A fitter must be able to tighten a drone's arm latch, and later take up its wear, by shifting the pin on which a strut turns. The pin sits across a cast lever with two cheeks, whose outer faces are 20 mm apart and inner faces about 12. One cheek is bored 10 mm and the other 6 mm, in line. Between them runs the strut, 10 mm wide with a 9 mm bore, and it pushes with 2.2 kN. The strut's centre should move by at least 0.8 mm in all, be set with a spanner and then stay locked under vibration and spray. Each aircraft has four, so 4,000 a year.

Two journals run in the cheeks, and the strut's seat between them is set 0.5 mm off their axis. Half a turn then moves the strut by 1 mm.

The seat is 8.9 mm, so its far side stands 4.95 mm from the axis and still passes the 10 mm bore. The pin goes in from one side. More throw at this diameter would not fit.

At the 6 mm bore the seat forms a shoulder against the cheek's inside. An M5 locknut outside clamps that one cheek, so tightening doesn't squeeze the lever on to the strut. The head has two flats, 12 mm across, for the spanner.

With the cheeks about 16 mm apart at their middles, 2.2 kN bends the seat to some 90 MPa and the root of the small journal to about 110, which stainless 303 bears. That steel also cuts freely. The pin is turned and threaded from bar, and a mill cuts the flats and then, held by them, the offset seat.

CAD program (CadQuery, mm):

```python
"""Eccentric."""

import cadquery as cq

LINK_PIN_D = 9
PIVOT_PLAY = 0.1
THROW, JOURNALS, JOURNAL_PLAY, ECCENTRIC_HEAD_D, ECCENTRIC_FLATS, ECCENTRIC_THREAD = 0.5, (10, 6), 0.04, 14, 12, 5
ECCENTRIC_W = {"head": 15.3, "journal": 10.3, "cam": 5.6, "shoulder": -6.05, "relief": -9.7, "thread": -11.2, "tip": -17.5}  # where each part starts


def make_eccentric():
    """Two journals in the lever, the link's seat between them, and a thread for the nut that locks the setting. z runs along the journals' axis toward the head; z = 0 is midway between the lever's cheeks."""
    w, (large, small), thread = ECCENTRIC_W, (d - JOURNAL_PLAY for d in JOURNALS), ECCENTRIC_THREAD / 2
    head_h = w["head"] - w["journal"]
    head = (
        cq.Workplane("XY", origin=(0, 0, w["journal"]))
        .circle(ECCENTRIC_HEAD_D / 2)
        .extrude(head_h)
        .intersect(
            cq.Workplane("XY", origin=(0, 0, w["journal"]))
            .box(20, ECCENTRIC_FLATS, head_h, centered=(True, True, False))
        )
    )
    journal = cq.Workplane("XY", origin=(0, 0, w["cam"])).circle(large / 2).extrude(w["journal"] - w["cam"])
    cam = (
        cq.Workplane("XY", origin=(0, -THROW, w["shoulder"]))
        .circle((LINK_PIN_D - PIVOT_PLAY) / 2)
        .extrude(w["cam"] - w["shoulder"])
    )
    end = (
        cq.Workplane("XZ")
        .polyline([
            (0, w["shoulder"]), (small / 2, w["shoulder"]), (small / 2, w["relief"]),
            (thread - 0.6, w["relief"]), (thread - 0.6, w["thread"]), (thread, w["thread"]),
            (thread, w["tip"] + 0.5), (thread - 0.5, w["tip"]), (0, w["tip"]),
        ])
        .close()
        .revolve(360, (0, 0, 0), (0, 1, 0))
    )
    return head.union(journal).union(cam).union(end)


result = make_eccentric()
```
